Under a lifting deck hang guide posts, and each needs a holder that fixes it to the deck. The post's upper end is 80.08 mm in diameter and 80 mm long, and has an M12 thread, 26 mm deep, in its end face for a cap screw 30 mm long.

The deck offers a flat pad of 200 x 200 mm, tapped for four M16 bolts on a 155 mm circle. A shim 50 mm square and about 2 mm thick lies under each bolt to set the post plumb, so the holder mustn't need any other contact. With the deck down, the next obstacle is 129 mm below the pad.

If the cart hits its buffers with the deck up, the post is pushed sideways with 37 kN, 355 mm below the holder's mouth. Dusty halls. 240 a year.

A side blow tries to lever the post out, so it is pressed into a blind bore over its full 80 mm. The moment at mid-depth is 37 x 0.395 = 14.6 kN m, and the bore's edge pressure, with the force itself, 6 x 14.6 x 10⁶ / (80 x 80²) + 37,000 / (80 x 80), about 177 MPa. S355 bears that.

The barrel is 112 mm in diameter. Where it joins the flange, 16.1 kN m gives about 160 MPa, even without counting the post inside.

The flange is 190 mm in diameter and 20 mm thick, with four 17.5 mm holes; the barrel leaves room beside the bolt heads. Over all, the socket is 100 mm high.

The post goes home under a press: 0.08 mm of interference gives about 51 MPa in the bore and, at a friction of 0.12, takes about 120 kN, far more than a screw of this size can pull. An M12 cap screw then secures it through a 7 mm floor. Its head sits in a counterbore 13 mm deep, below the pad face, so only the shims touch. The piece is round throughout: turned from a sawn billet, drilled in a jig and painted.

CAD program (CadQuery, mm):

```python
"""Post socket. Zero on its mouth, Z up; the flange's face toward the pad lies at z = 100."""

import cadquery as cq

PAD_PCD = 155
FOOT_D = 190
FOOT_T = 20
POST_D = 80
SPIGOT_L = 80
SOCKET_H = 100
SOCKET_D = 112
CLEAR = {5: 5.5, 6: 6.6, 8: 9, 10: 11, 12: 13.5, 16: 17.5, 20: 22}

COUNTERBORE = (20, 13)
SOCKET_PROFILE = [(CLEAR[12] / 2, SPIGOT_L), (POST_D / 2, SPIGOT_L), (POST_D / 2, 0), (SOCKET_D / 2, 0), (SOCKET_D / 2, SOCKET_H - FOOT_T), (FOOT_D / 2, SOCKET_H - FOOT_T),
                  (FOOT_D / 2, SOCKET_H), (COUNTERBORE[0] / 2, SOCKET_H), (COUNTERBORE[0] / 2, SOCKET_H - COUNTERBORE[1]), (CLEAR[12] / 2, SOCKET_H - COUNTERBORE[1])]

result = (
    cq.Workplane("XZ")
    .polyline(SOCKET_PROFILE)
    .close()
    .revolve(360, (0, 0), (0, 1))
    # mouth, inside and outside
    .faces("<Z").edges(cq.selectors.RadiusNthSelector(0)).chamfer(1)
    .faces("<Z").edges(cq.selectors.RadiusNthSelector(-1)).chamfer(2)
    # both rims of the flange
    .edges(cq.selectors.RadiusNthSelector(-1)).chamfer(1)
    # pad bolts
    .faces(">Z").workplane(origin=(0, 0, SOCKET_H))
    .polarArray(PAD_PCD / 2, 45, 360, 4)
    .hole(CLEAR[16])
)
```
